This part closes the top of a bottle jack, guides its ram and ends its stroke; 3,000 a year are needed, and owners must be able to take it off with a common tool to change seals. Heights are from the jack's sole: the cylinder ends at 191 mm with an M64 x 2 outside thread 16 mm long, and the reservoir shell around it ends at 194 in a neck 71.3 mm inside and 77.8 outside, on which a gasket of 70 x 79 x 2 mm must be squeezed to 1.6. The 47.85 mm ram slides through for 150 mm and is sealed by an O-ring of 47.5 x 3, the 56 mm piston must stop at 191 after a bypass has relieved its pressure, air from slots in the cylinder's top 3 mm must reach the reservoir, and a collar on the ram comes down to 212.

One casting combines nut, guide and lid. Flange and hexagon stay as cast, with 1.5 degrees of draft; thread, gasket seat and ram guide are turned in one chucking, so the ram runs true to the cylinder. The skirt has only 3 mm outside its thread, where ductile iron is safer than brittle grey iron.

The cap screws down until its inner face meets the cylinder at 191 mm. The gasket seat lies 4.6 mm higher, at 195.6, so the gap to the shell is always 1.6 mm however hard the owner tightens. The same inner face stops the piston.

The guide is 48 mm, 0.15 over the ram, with a land on each side of the O-ring's groove. The groove is 53.1 mm across and squeezes the 3 mm ring by 0.37.

The 70 mm skirt enters the shell's neck with 0.65 mm a side. A 2 mm hole through it at 188 lets the air into the reservoir. The hexagon is 65 mm across flats and 9 high, and ends at 209, 3 mm below the ram's collar.

CAD program (CadQuery, mm):

```python
"""Top cap."""

import math

import cadquery as cq

STROKE = 150
DRAFT = 1.5
CAST_R = 2
EDGE_R = 1.5
FLOOR_Z = 16
CORNER_RADIUS = 0.5
RUBBER_GAP = 1.6
CYLINDER_HEAD_THREAD = 64
RELIEF_L = 4
RELIEF_DEPTH = 0.3
VENT_D = 2
SHELL_TOP = 194
CAP_TOP, CAP_HEX, CAP_HEX_H, CAP_HEX_R, CAP_FLANGE_D = 209, 65, 9, 5, 80
CAP_SKIRT_D, CAP_SKIRT_Z, CAP_SEAT_Z = 70, 177, SHELL_TOP + RUBBER_GAP
WIPER_Z, WIPER_GROOVE_D, WIPER_GROOVE_W = 199, 53.1, 4  # O-ring 47.5 x 3
RAM_D = 48
PISTON_LIP_H = 3
PISTON_LAND_H = 12
SEAL_H = 8
BACKUP_H = 2
SEAL_Z = FLOOR_Z + PISTON_LIP_H
PISTON_TOP = SEAL_Z + SEAL_H + BACKUP_H + PISTON_LAND_H
CAP_STOP_Z = PISTON_TOP + STROKE
VENT_Z = CAP_STOP_Z - RELIEF_L + VENT_D / 2


def top_cap_crown():
    """Flange and hexagon, which stay as cast."""
    neck = CAP_TOP - CAP_HEX_H
    flats = cq.Sketch().regularPolygon(CAP_HEX / 2 / math.cos(math.pi / 6), 6, angle=30).vertices().fillet(CAP_HEX_R)
    flange = cq.Workplane("XY", origin=(0, 0, CAP_SEAT_Z)).circle(CAP_FLANGE_D / 2).extrude(neck - CAP_SEAT_Z, taper=DRAFT)
    hexagon = cq.Workplane("XY", origin=(0, 0, neck)).placeSketch(flats).extrude(CAP_HEX_H, taper=DRAFT)
    crown = flange.union(hexagon)
    crown = crown.edges().filter(lambda e: abs(e.Center().z - neck) < 0.01).fillet(EDGE_R)
    return crown.faces(">Z").edges().fillet(CAST_R)


guide, thread, skirt, groove = RAM_D / 2, CYLINDER_HEAD_THREAD / 2, CAP_SKIRT_D / 2, WIPER_GROOVE_D / 2
relief, last = thread + RELIEF_DEPTH, CAP_STOP_Z - RELIEF_L
low, high = WIPER_Z - WIPER_GROOVE_W / 2, WIPER_Z + WIPER_GROOVE_W / 2

skirt_body = (
    cq.Workplane("XZ")
    .moveTo(0, CAP_SKIRT_Z)
    .lineTo(skirt - 1, CAP_SKIRT_Z)
    .lineTo(skirt, CAP_SKIRT_Z + 2)
    .lineTo(skirt, CAP_SEAT_Z - CORNER_RADIUS)
    .tangentArcPoint((skirt + CORNER_RADIUS, CAP_SEAT_Z), relative=False)
    .lineTo(skirt + 1, CAP_SEAT_Z)
    .lineTo(0, CAP_TOP - CAP_HEX_H)
    .close()
    .revolve(360, (0, 0), (0, 1))
)

# M64 x 2 with its relief, the face that stops cylinder and piston, and the ram's guide with its O-ring groove
bore = (
    cq.Workplane("XZ")
    .polyline([
        (0, CAP_SKIRT_Z), (relief, CAP_SKIRT_Z), (thread, CAP_SKIRT_Z + RELIEF_DEPTH), (thread, last), (relief, last),
        (relief, CAP_STOP_Z), (guide + 0.5, CAP_STOP_Z), (guide, CAP_STOP_Z + 1.5), (guide, low), (groove, low),
        (groove, high), (guide, high), (guide, CAP_TOP), (0, CAP_TOP),
    ])
    .close()
    .revolve(360, (0, 0), (0, 1))
)

# Vents the room above the piston to the reservoir
vent = cq.Workplane("ZX", origin=(0, 0, VENT_Z)).circle(VENT_D / 2).extrude(CAP_FLANGE_D)

result = top_cap_crown().union(skirt_body).cut(bore).cut(vent)
```
